Resist, acetone and isopropanol drain by gravity from a spin coater's bowl to a waste separator behind the cabinet, and this part carries them there together with about 5 m³/h of exhaust air. It starts upright in a 316L socket under the deck, with a seat of 20.2 mm, 5 mm deep, above which the bore is 17 mm; measured from the seat's shoulder, the separator's inlet opens 165 mm to the rear and 88.8 mm down, its axis falling 4° to the rear. That inlet is 20.4 mm wide and 19 mm deep, and holds an O-ring 5 to 8 mm inside that closes to about 19 mm before anything enters; the separator is pushed on along the inlet's axis, and we make 200 machines a year.

Every extra joint or level stretch would collect drying resist, so this is one tube with one bend. 316L stands the solvents and can be welded into the socket.

The tube is 20 × 1.5 mm. Its 17 mm bore continues the socket's without a step. The exhaust moves through it at 0.00139 m³/s / 227 mm² = 6 m/s.

It drops straight for 40 mm and turns through 86°, not 90°, so the long run falls at the inlet's 4°: 10 mm over its 144 mm. The bend radius is 40 mm, twice the diameter, and a mandrel keeps the bore round.

The straight run ends 16 mm inside the inlet. That is well past the O-ring and 3 mm short of the bottom, which takes up errors in length. The ends have a 0.8 mm outside chamfer. It brings the tip down to 18.4 mm, smaller than the waiting ring, so the edge slides in without cutting it.

The model, in FreeCAD:

```python
"""Drain tube."""

from math import cos, radians, sin, tan
import FreeCAD as App
import Part
from FreeCAD import Vector

TUBE_D = 20
TUBE_WALL = 1.5
TUBE_R = 40
TUBE_DROP = 40
TUBE_RUN = 144
FALL = 4
TUBE_LEAD = 0.8
TUBE_BORE = TUBE_D - 2 * TUBE_WALL
FALLING = Vector(0, cos(radians(FALL)), -sin(radians(FALL)))


def rod(d):
    start = Part.Face(Part.Wire(Part.makeCircle(d / 2, Vector(0, 0, 0), Vector(0, 0, -1))))
    drop = start.extrude(Vector(0, 0, -TUBE_DROP))
    # The bend turns about an axis along x, from straight down to the fall
    centre = Vector(0, TUBE_R, -TUBE_DROP)
    bend_start = start.translated(Vector(0, 0, -TUBE_DROP))
    bend = bend_start.revolve(centre, Vector(1, 0, 0), 90 - FALL)
    bend_end = bend_start.rotated(centre, Vector(1, 0, 0), 90 - FALL)
    run = bend_end.extrude(FALLING * TUBE_RUN)
    return drop.multiFuse([bend, run]).removeSplitter()


reach = TUBE_R * tan(radians(90 - FALL) / 2)
knee = Vector(0, 0, -TUBE_DROP - reach)
ends = [Vector(0, 0, 0), knee + FALLING * (reach + TUBE_RUN)]

tube = rod(TUBE_D).cut(rod(TUBE_BORE)).removeSplitter()
rims = [
    e for e in tube.Edges
    if isinstance(e.Curve, Part.Circle)
    and abs(e.Curve.Radius - TUBE_D / 2) < 1e-3
    and any(e.Curve.Center.distanceToPoint(p) < 1e-3 for p in ends)
]
tube = tube.makeChamfer(TUBE_LEAD, rims)

result = tube
Part.show(result)
```
